The hull of a tracked carton handler is a steel trough, 532 mm wide and 310 mm high outside, with 5 mm walls and 11 mm outside radii along its lower edges; this part closes its front end and ties the walls, on each of which a sprocket 132 mm behind it pulls with up to 3.6 kN, 129 mm outside the wall. Through it a fitter must take out two gearmotors, one at a time, each 160 mm high and 163 mm wide, whose undersides stand 21 mm above the trough's underside and whose outer faces lie 251 mm from its middle until they are drawn 70 mm inward off their shafts. A removable hatch with a 0.8 kg scanner then shuts the way again, and we need 100 a year.

The plate has to tie two walls and still let a gearmotor out. I cut it by laser from 4 mm S235, which welds to the trough, and its outline follows the trough with the same 11 mm lower corners.

The opening is 430 × 256 mm with 10 mm corners, and starts 26 mm above the underside. A gearmotor drawn 70 mm inward fits its width, and is lifted 5 mm over the sill. What remains is a closed frame, 51 mm wide at the sides, 26 mm below and 28 mm above, so the walls stay tied along both edges.

Eight M4 threads for the hatch lie 9.5 mm outside the opening. Four millimetres of steel give them more than five turns, so no nuts are needed inside, where nobody could hold them.

The part in CadQuery (millimetres):

```python
"""Hull end.

It is drawn lying flat: x runs across the hull from its middle, y is the height above the floor,
with the trough's underside at y = 86. The outer face is z = 0; the face at z = 4 meets the trough.
"""

import cadquery as cq

HULL_X = 266
HULL_Z = 86
HULL_T = 5
HULL_BEND = 6
END_T = 4
HATCH = (430, 256)
HATCH_Z = 240
HATCH_LAP = 19
PLATE_Z = 400
PLATE_T = 4
HULL_TOP = PLATE_Z - PLATE_T

HATCH_SCREWS = [(i * (HATCH[0] + HATCH_LAP) / 2, HATCH_Z + k * (HATCH[1] + HATCH_LAP) / 2) for i in (-1, 0, 1) for k in (-1, 0, 1) if i or k]

hatch = (
    cq.Workplane("XY")
    .center(0, HATCH_Z)
    .rect(*HATCH)
    .extrude(END_T)
    .edges("|Z")
    .fillet(10)
)
screws = cq.Workplane("XY").pushPoints(HATCH_SCREWS).circle(4 / 2).extrude(END_T)

end = (
    cq.Workplane("XY", origin=(0, HULL_Z, 0))
    .box(2 * HULL_X, HULL_TOP - HULL_Z, END_T, centered=(True, False, False))
    .edges("|Z")
    .edges("<Y")
    .fillet(HULL_T + HULL_BEND)
    .cut(hatch)
    .cut(screws)
)

result = end
```
